Each bus bar insulator has a threaded insert moulded into its seat, and that insert is your part. An M12 stud enters it by 15 mm. The stud's nut, tightened to 70 N m, clamps an aluminium bar with a 13.5 mm hole straight onto the insert's front face, which is flush with the seat.

Measured from that face, the moulding has room for an insert 31 mm deep, 26 mm across the bar's width and 31 mm along the bar. The compound flows round it under pressure and must not reach the thread.

The clamp force is about 70 / (0.2 × 0.012) = 29 kN; allow 30 kN. The insert must neither turn nor pull out while the stud is fitted or removed. It carries no current but is live at 600 V. The bar can warm it to 125 °C, and it may cool to −30 °C. Ten go in each box, so 8,000 a year.

The clamp force passes from the bar into the insert's face, so the face sets the size. A hexagon 25 mm across flats has 541 mm²; less the bar's 13.5 mm hole, 398 mm² remain, and 30 kN gives 75 MPa on the aluminium.

The hexagon also stops the insert turning in the moulding. Two grooves, 3 mm wide and 22 mm in diameter, centred 8 and 16 mm from the face, fill with compound and hold it against pulling out.

I saw it from hexagonal C360 brass bar, then turn the grooves and drill and tap the hole. This brass cuts freely, which counts at 8,000 a year, and the bar brings the flats ready made.

The M12 thread is 19 mm deep, so the stud's 15 mm goes in with 4 mm to spare. The hole is drilled 24 mm deep plus its point. In a length of 30 mm that leaves a closed end about 3 mm thick, and compound can't enter from behind.

The part in build123d (millimetres):

```python
"""Insulator insert."""

import math
from build123d import *

INSERT_AF, INSERT_L, INSERT_THREAD, INSERT_DRILL, INSERT_CORE = 25, 30, 19, 24, 10.2  # its face takes the stud's 30 kN at 75 MPa
INSERT_GROOVE_D, INSERT_GROOVE_W, INSERT_GROOVES = 22, 3, (8, 16)
BAR_STUD_D = 12


def insert_blank():
    """The insert's outside, below z = 0: a hexagon against turning, with grooves against pulling out."""
    with BuildPart() as blank:
        with BuildSketch():
            RegularPolygon(INSERT_AF / 2, 6, major_radius=False)
        extrude(amount=-INSERT_L)
        with BuildSketch(*[Plane.XY.offset(-z) for z in INSERT_GROOVES]):
            Circle(INSERT_AF)
            Circle(INSERT_GROOVE_D / 2, mode=Mode.SUBTRACT)
        extrude(amount=INSERT_GROOVE_W / 2, both=True, mode=Mode.SUBTRACT)
    return blank.part


def drill_point(d):
    return d / 2 / math.tan(math.radians(118 / 2))


def tapped_hole(d, thread, core, drill):
    """Half section in XZ of a blind tapped hole below z = 0, with the drill's point."""
    with BuildSketch(Plane.XZ) as half:
        Polygon((0, 0), (0, -drill - drill_point(core)), (core / 2, -drill), (core / 2, -thread), (d / 2, -thread), (d / 2, 0), align=None)
    return half.sketch


blank, hole = insert_blank(), tapped_hole(BAR_STUD_D, INSERT_THREAD, INSERT_CORE, INSERT_DRILL)
with BuildPart() as insert:
    add(blank)
    revolve(hole, Axis.Z, mode=Mode.SUBTRACT)

result = insert.part
```
